The tapered wooden legs of a black bedroom chest need a gold-coloured shoe that guards at least the lowest 50 mm against knocks from shoes and vacuum cleaners. Measured from its foot end, the leg is 31 mm across with a 2.5 mm edge radius and widens by 0.193 mm per mm of height; it has a pilot for a 1.4 mm nail 48 mm up, and a stretcher leaves it from 113 mm up. A floor glide 24 mm across sits under the shoe, held by a 3.5 mm screw into the leg's axis, and passes up to 960 N. We need 800 a year.

The shoe has to follow a cone and carry the glide's load into the end of the leg. I choose C260 brass sheet, 0.76 mm thick, spun in stages with annealing between them. The cone opens toward its mouth, so it comes off the spinning mandrel.

A flat floor sits between glide and leg. At 960 N it is squeezed at 960 / 433 mm² = 2.2 MPa. The wall stands 0.3 mm off the leg all round, so the floor seats before the taper can jam. The inside corner has the leg's 2.5 mm radius.

At 62 mm high it covers the zone that gets knocked and stays well below the stretcher. A 5 mm hole in the floor clears the glide's screw, and a single 1.6 mm hole in the wall takes the nail.

The model, in CadQuery:

```python
"""Ferrule."""

import math

import cadquery as cq

LEG_H = 155
LEG_D = 60
FOOT_D = 31
FOOT_R = 2.5
GLIDE_H = 4
FERRULE_H = 62
SHEET = 0.76
FERRULE_PLAY, FERRULE_HOLE = 0.3, 5
FERRULE_PIN_Z = 48
FERRULE_PIN_HOLE = 1.6
LEG_L = LEG_H - GLIDE_H - SHEET
TAPER = (LEG_D - FOOT_D) / 2 / LEG_L

r, h = FOOT_D / 2 + FERRULE_PLAY, FERRULE_H - SHEET
lean = math.atan(TAPER)
out_x, out_z = math.cos(lean), -math.sin(lean)  # square to the wall, outwards

# Centre of the bend between floor and wall
bend_x = r - FOOT_R * math.tan((math.pi / 2 - lean) / 2)
bend_z = FOOT_R
outer_r = FOOT_R + SHEET

ferrule = (
    cq.Workplane("XZ")
    # Inside of the ferrule, from the hole in its floor to the rim
    .moveTo(FERRULE_HOLE / 2, 0)
    .lineTo(bend_x, 0)
    .tangentArcPoint(
        (bend_x + FOOT_R * out_x, bend_z + FOOT_R * out_z), relative=False
    )
    .lineTo(r + TAPER * h, h)
    # Across the rim and back along the outside
    .lineTo(r + TAPER * h + SHEET * out_x, h + SHEET * out_z)
    .lineTo(bend_x + outer_r * out_x, bend_z + outer_r * out_z)
    .tangentArcPoint((bend_x, -SHEET), relative=False)
    .lineTo(FERRULE_HOLE / 2, -SHEET)
    .close()
    .revolve(360, (0, 0, 0), (0, 1, 0))
)

# Pin hole, through one side only
pin_hole = (
    cq.Workplane("YZ", origin=(0, 0, FERRULE_PIN_Z))
    .circle(FERRULE_PIN_HOLE / 2)
    .extrude(LEG_D)
)

result = ferrule.cut(pin_hole)
```
